One push button starts and stops a household cleaning robot. Heights count from the circuit board's upper face, on the button's axis, in mm.

- It moves up and down in a collar with a shield-shaped opening of about 29.5 x 24. The collar's underside is at 11.4.
- The surface around it is at 18.4, and the button should stand slightly proud.
- A tactile switch stands on the board: top at 5.0, 6 x 6 body, 1.6 N. It closes after 0.3 and tolerates 0.9. It must not be held down at rest, and it returns the button.
- Someone may lean on the button with 100 N. The board is propped from below only at x ±6.5, over 1.6 x 6 each.
- Two lamps on the board should shine through.
- It must not fall out upwards.
- 200,000 a year, used indoors.

The switch can take neither 100 N nor more than 0.9 mm, so the button needs its own stop. Two legs at x ±6.5 end 0.6 mm above the board: the switch has closed by then and still has 0.3 mm in hand. The load goes straight into the props. The legs' tips are 1.2 x 5 mm, so 100 / 12 = 8.3 MPa.

A cross-shaped stem presses the switch in the middle. The cap is hollow, with walls of about 1.5 mm, and its top is 1 mm proud with a 1.5 mm rounded edge. A flange 1.4 mm wide keeps it under the collar, with 0.4 mm of slack so that tolerances cannot hold the switch down.

It is moulded in a translucent grade of ABS. The parting line and the gate are at the flange, where nobody sees them.

The part in FreeCAD (millimetres):

```python
"""Button. Heights here count from the floor under the robot, so the board's upper face is at 39.6; x and y count from the button's axis."""

import FreeCAD as App
import Part
from FreeCAD import Vector
from math import atan2, degrees, radians, sqrt, tan

SIDES = (-1, 1)  # left, right
THIN = 1.6
RIB = 1.2
CORE_DRAFT = 0.7
BUTTON_TOP = 59
BUTTON_TRAVEL = 0.6
SHIELD_FRONT, SHIELD_FRONT_R, SHIELD_FLANK_AT, SHIELD_FLANK_R = 11, 48, (11, 9.5), 26
SHIELD_CORNER_R, SHIELD_TIP_R = 5.5, 9
COLLAR_Z, BUTTON_SLACK = 51, 0.4  # the slack under the collar keeps the switch from being held down
FLANGE_Z = COLLAR_Z - BUTTON_SLACK - RIB
LEG_X, LEG_L = 6.5, 5  # two legs stop the button on the board, over two props of the chassis
BOARD_Z = 38
BOARD_T = 1.6
BOARD_TOP = BOARD_Z + BOARD_T
TACT_H = 5


def lean(height, angle=CORE_DRAFT):
    return abs(height) * tan(radians(angle))


def block(x, y, root, tip, w, l):
    """A drafted rib that is w by l at its tip."""
    def outline(z, more):
        dx, dy = w / 2 + more, l / 2 + more
        return Part.makePolygon([
            Vector(x - dx, y - dy, z),
            Vector(x + dx, y - dy, z),
            Vector(x + dx, y + dy, z),
            Vector(x - dx, y + dy, z),
            Vector(x - dx, y - dy, z),
        ])

    return Part.makeLoft([outline(root, lean(tip - root)), outline(tip, 0)], True, True)


def shield(z, more=0):
    """The button's outline about its stem, larger all round by more."""
    flank_x, flank_y = SHIELD_FLANK_AT
    front = Vector(0, SHIELD_FRONT - SHIELD_FRONT_R, 0)
    flank = Vector(-flank_x, flank_y, 0)  # centre of the right flank's arc

    # centre of the right corner, tangent to the front and the flank
    span = flank - front
    d = span.Length
    front_r, flank_r = SHIELD_FRONT_R - SHIELD_CORNER_R, SHIELD_FLANK_R - SHIELD_CORNER_R
    along = (front_r**2 - flank_r**2 + d**2) / (2 * d)
    across = sqrt(front_r**2 - along**2)
    corner = front + span * (along / d) + Vector(span.y, -span.x, 0) * (across / d)

    # centre of the tip, tangent to both flanks
    tip = Vector(0, flank_y - sqrt((SHIELD_FLANK_R - SHIELD_TIP_R)**2 - flank_x**2), 0)

    # directions in which the arcs meet
    a = degrees(atan2(corner.y - front.y, corner.x - front.x))
    b = degrees(atan2(corner.y - flank.y, corner.x - flank.x))
    c = degrees(atan2(tip.y - flank.y, tip.x - flank.x))
    arcs = [
        (tip.x, tip.y, SHIELD_TIP_R, -180 - c, c),
        (flank.x, flank.y, SHIELD_FLANK_R, c, b),
        (corner.x, corner.y, SHIELD_CORNER_R, b, a),
        (front.x, front.y, SHIELD_FRONT_R, a, 180 - a),
        (-corner.x, corner.y, SHIELD_CORNER_R, 180 - a, 180 - b),
        (-flank.x, flank.y, SHIELD_FLANK_R, 180 - b, 180 - c),
    ]
    return Part.Wire([
        Part.makeCircle(r + more, Vector(x, y, z), Vector(0, 0, 1), start, end)
        for x, y, r, start, end in arcs
    ])


def drafted_shield(root, tip, more=0):
    """The shield raised from level root, narrowing towards level tip."""
    return Part.makeLoft([shield(root, more), shield(tip, more - lean(tip - root))], True, True)


foot, stem = FLANGE_Z, BOARD_TOP + TACT_H
button = drafted_shield(foot, BUTTON_TOP)
button = button.makeFillet(1.5, [e for e in button.Edges if e.CenterOfMass.z > BUTTON_TOP - 0.01])

# flange under the shell's collar
flange = Part.Face(shield(foot, 1.4)).extrude(Vector(0, 0, RIB))
button = button.fuse(flange).removeSplitter()
button = button.cut(drafted_shield(foot, BUTTON_TOP - THIN, -THIN + 0.1))

ribs = [block(0, 0, BUTTON_TOP - THIN, stem, w, l) for w, l in ((2 * LEG_X, 1), (1, 4.5))]  # cross stem
ribs += [block(side * LEG_X, 0, BUTTON_TOP - THIN, BOARD_TOP + BUTTON_TRAVEL, RIB, LEG_L) for side in SIDES]  # stop legs
button = button.multiFuse(ribs).removeSplitter()

result = button
Part.show(result)
```
